The saw must not start from a careless squeeze of its trigger. Your part blocks the trigger until the thumb presses it 4 mm into the grip, and springs back afterwards.

Positions are along the button's travel, y, from the grip's base line, and sideways, x, from the button's own line. The trigger's nose is 3 mm high, from y = 42 to 45, and waits at x = -4.8. When pulled it moves 2.4 mm towards you and sinks 0.7 mm. A hard pull puts 90 N on it.

The handle guides you in a window 9.6 x 4.6 mm through its sloping wall, 2.5 mm thick, which lies at about y = 53 to 55 on the trigger's side and 49 to 52 on the other, and has a fixed 3 mm peg at (1, 33) through the plane of your part. The grip's surface lies just above y = 56 at most. A spring of 6 mm outside, 0.6 mm wire and 14 mm fitted length stands on a seat at y = 11. Dust gets in. 60,000 a year.

A flat stem with a notch does the blocking. At rest the notch lies from y = 44.6 to 49.5, so most of the trigger's nose meets solid stem. Pressed 4 mm, the notch comes down to 40.6 to 45.5, and the nose enters its 3 mm depth freely.

The stem is 9 x 4 mm, an easy sliding fit in the window. A slot 7.1 x 3.3 mm runs on the handle's peg and sets both ends of the travel, so no separate stop is needed. The foot ends in a 4 mm square peg, its corners rounded to 4.4 mm across, which centres the spring.

Under the blocked trigger's 90 N the stem bends between peg and window, where it leans on the outer edge at y = 52. At the notch, where 6 x 4 mm is left, that is about 0.37 Nm, or 15 MPa. PA6-GF30 takes this with ease and slides well enough in dust. The thumb gets a rounded 16 mm head, whose underside just clears the grip when pressed. It is moulded in one piece, parted on its middle plane.

The model, in CadQuery:

```python
"""Lock-off button. Along y, as in the grip."""

import cadquery as cq

BUTTON_TOP = 64
BUTTON_D = 16
BUTTON_TRAVEL = 4
BUTTON_PEG = 33
BUTTON_FOOT = 25

# stem with the gate for the trigger's nose
stem = (
    cq.Workplane("XY")
    .polyline([
        (-4.5, BUTTON_FOOT), (-2, BUTTON_FOOT), (-1.5, BUTTON_FOOT - 3), (1.5, BUTTON_FOOT - 3),
        (2, BUTTON_FOOT), (4.5, BUTTON_FOOT), (4.5, BUTTON_TOP - 2), (-4.5, BUTTON_TOP - 2),
        (-4.5, 49.5), (-1.5, 49.5), (-1.5, 44.6), (-4.5, 44.6),
    ])
    .close()
    .pushPoints([(1, BUTTON_PEG + BUTTON_TRAVEL / 2)])
    .slot2D(BUTTON_TRAVEL + 3.1, 3.3, 90)
    .extrude(2, both=True)
)

foot_ring = cq.Workplane("XZ", origin=(0, BUTTON_FOOT, 0)).circle(4).circle(2.2).extrude(4)

head = (
    cq.Workplane("XY", origin=(0, BUTTON_TOP, 0))
    .polyline([(0, -3.6), (BUTTON_D / 2, -3.6), (BUTTON_D / 2, -0.8), (3, 0), (0, 0)])
    .close()
    .revolve(360, (0, 0, 0), (0, 1, 0))
    .edges("%CIRCLE").edges(">>Y[-2]").fillet(1.8)
    .edges("%CIRCLE").edges("<Y").fillet(0.8)
)

result = stem.cut(foot_ring).union(head)
```
